Eight fixed light beams, in one radial line at 12 to 23.2 mm from the axis in steps of 1.6, read this rotating part to tell which of 24 stations a machine is at; each beam is 0.8 mm wide across the radius. From the inside outward they carry BCD units 1, 2, 4, 8, tens 10 and 20, odd parity, and a strobe during which the other lines must stand still; the strobe must be fully lit for 2 ms at 200 rpm. It sits on a 14 mm nose with flats 5 and 6 mm from the axis, the second 90° clockwise from the first seen from the sensors; station 1 lies over the first and the others follow anticlockwise. A mask is 0.5 mm away on one side, fixed posts leave 51 mm across, and 1,500 are made a year.

Stations 15° apart are a coarse code, so plain slots in metal will do. I cut the disc from 0.3 mm stainless foil by laser and blacken it against stray light. It is 50 mm across.

Every window is 0.8 mm wide, which leaves 0.8 of metal between tracks. Data windows span 11°. The 4° left between neighbouring stations makes a spoke of 0.8 mm at the innermost track.

The strobe windows span 5°. The beam covers 2° at that radius, so full light lasts 3°, or 2.5 ms at 200 rpm. First light comes 3.5° from the station, where the innermost data window is still just fully open. The data is therefore steady whenever the strobe can be on.

The centre hole is 14.2 mm with flats at exactly 5 and 6 mm. Pushed home on both flats, the disc has one place and one angle.

The part in build123d (millimetres):

```python
"""Code disc."""

from build123d import *

STATIONS = 24
TRACKS = ["D1", "D2", "D4", "D8", "D10", "D20", "PARITY", "STROBE"]  # from the inside outward
TRACK_R = [12 + 1.6 * i for i in range(len(TRACKS))]
TRACK_W, DATA_ANGLE, STROBE_ANGLE = 0.8, 11, 5
FOIL_T = 0.3
DISC_D, DISC_BORE = 50, 14.2
KEY_X, KEY_Y = 6, 5  # two unequal flats: the disc is pushed home on them, and fits at one angle and one way up only


def keyed(d):
    """A circle with the two flats of the nose. The long one, 5 mm from the axis, lies on the side of station 1."""
    with BuildSketch() as outline:
        Circle(d / 2)
        with Locations((KEY_X, KEY_Y)):
            Rectangle(d, d, align=Align.MAX, mode=Mode.INTERSECT)
    return outline.sketch


def windows():
    """(track, angle) of every window of the disc. Station 1 lies over the long flat, at 90 degrees."""
    for station in range(1, STATIONS + 1):
        tens, units = divmod(station, 10)
        bits = [units >> i & 1 for i in range(4)] + [tens >> i & 1 for i in range(2)]
        bits += [1 - sum(bits) % 2, 1]  # odd parity, strobe
        yield from ((track, 90 + (station - 1) * 360 / STATIONS) for track, bit in enumerate(bits) if bit)


def window_angle(track):
    return STROBE_ANGLE if TRACKS[track] == "STROBE" else DATA_ANGLE


def window(track):
    span = window_angle(track)
    with BuildSketch() as opening:
        with BuildLine():
            inner, outer = (CenterArc((0, 0), TRACK_R[track] + side * TRACK_W / 2, -span / 2, span) for side in (-1, 1))
            Line(inner @ 0, outer @ 0)
            Line(inner @ 1, outer @ 1)
        make_face()
    return opening.sketch


openings = [window(track) for track in range(len(TRACKS))]
with BuildPart() as disc:
    with BuildSketch():
        Circle(DISC_D / 2)
        add(keyed(DISC_BORE), mode=Mode.SUBTRACT)
        add([Rot(0, 0, angle) * openings[track] for track, angle in windows()], mode=Mode.SUBTRACT)
    extrude(amount=FOIL_T)

result = disc.part
```
